- Design the cross pin that ties together the two side plates of a circuit breaker's switching mechanism. Moving levers turn on it.
- Side plates: 1.52 mm thick, inner faces 28 mm apart, with a 3.1 mm hole in each. The pin must keep this spacing.
- Between the plates it carries steel levers with 4.1 mm bores and loose tubes with 4.2 mm bores. They are threaded on before the second plate.
- One design serves four places: cradle pivot, latch pivot, pawl pivot and cradle stop.
- Worst load is at the cradle pivot, with the contacts closed. The cradle's 220 N and the 150 N of the two stop plates beside it add up to about 370 N at mid-length.
- Outside the plates, the end of a swinging lever passes 2.8 mm from the latch pivot's axis.
- 10,000 operations, greased, in a closed panel at up to 40 °C.
- 400,000 a year.

The pin has to space two plates, hold them together and serve as a bearing, so it is one stepped piece. It is cold headed from 16MnCr5, which suits 400,000 a year.

- **Body:** 4 mm in diameter and 28 mm long between shoulders. The shoulders stop against the plates and set their spacing.
- **Strength:** 370 N at mid-length gives 370 x 28 / 4 = 2,590 N mm. Over a section modulus of 6.28 mm³ that is 412 MPa. The hardened core yields at about 600 MPa, so the pin holds.
- **Hardness:** the body is case hardened because levers turn on it for 10,000 operations. The tails are first coated with stop-off paste, because a skin rich in carbon could crack when they are spread to 4.5 mm. The quench still hardens them, so they are softened afterwards by induction heating, and can then be staked.
- **Ends:** 3 mm tails pass through the 3.1 mm holes and are staked to 4.5 mm across and 0.6 mm high. That is 2.25 mm from the axis, so the lever passing at 2.8 mm clears it.
- **Symmetry:** both ends are alike, so the pin can go in either way round.

Zinc plating protects it.

CAD program (CadQuery, mm):

```python
"""Frame pin, drawn as staked.

Before staking, each tail is straight, 3 mm across and 2.87 mm long.
"""

import cadquery as cq

SHEET = 1.52
PIN_D = 4
TAIL_D = 3
STAKE_D = 4.5
STAKE_H = 0.6
FRAME_Y = 14

out = FRAME_Y + SHEET
top = out + STAKE_H

# (diameter, z) corners of one end
end = [
    (PIN_D, FRAME_Y),
    (TAIL_D, FRAME_Y),
    (TAIL_D, out),
    (STAKE_D, out),
    (STAKE_D, top),
]

pin = (
    cq.Workplane("XZ")
    .polyline(
        [(0, -top)]
        + [(d / 2, -z) for d, z in reversed(end)]
        + [(d / 2, z) for d, z in end]
        + [(0, top)]
    )
    .close()
    .revolve(360, (0, 0, 0), (0, 1, 0))
)

result = pin
```
